A small valve stem is sealed by a soft packing in a box. The packing needs a firm ring at each end, one to support it and one to press it.

- Box: 8 mm bore, 9 mm deep; its floor has a 7 mm hole.
- Stem: 5 mm, turning and sliding 3 mm.
- Packing: 4 mm long, PTFE, which creeps into wide gaps.
- A nut with a 5.5 mm hole pushes on the outer ring. It needs 2 mm of travel before it reaches the end of the box.
- When the valve is forced open, a 7 mm shoulder on the stem stops against the inner ring with about 1.3 kN.
- Two per valve, 1,000 a year. One design should serve both places.

With 9 mm of box, 2 mm of travel and 4 mm of packing, the two rings share 7 mm. Each is therefore 3.5 mm long, and identical rings cannot be mixed up in assembly.

They are turned and parted off from brass bar, with a reamed bore. The outside is 7.9 mm and the bore 5.1 mm. That leaves 0.05 mm all round on both sides: enough to slide, and little for PTFE to creep into.

The nut presses the inner ring onto the box floor, outside its 7 mm hole. The stem's shoulder comes the other way, through that hole, and bears on the ring over π/4 × (7² − 5.1²) = 18 mm², which gives 72 MPa at 1.3 kN. Brass takes that; nylon or PTFE would creep.

The floor carries none of this load. It passes through the packing to the outer ring and the nut, and on π/4 × (8² − 5²) = 31 mm² of PTFE it makes up to 42 MPa. A valve left forced open will therefore slowly squeeze packing into the gaps, and the nut must then be tightened to make up the loss.

The part in OpenSCAD (millimetres):

```openscad
// Gland ring.

$fn = 96;

gland_ring_l = 3.5;
gland_ring_d = 7.9;
gland_ring_bore = 5.1;
eps = 0.01;

module gland_ring(outside, bore, length) {
    difference() {
        cylinder(d = outside, h = length);
        translate([0, 0, -eps])
            cylinder(d = bore, h = length + 2 * eps);
    }
}

gland_ring(gland_ring_d, gland_ring_bore, gland_ring_l);
```
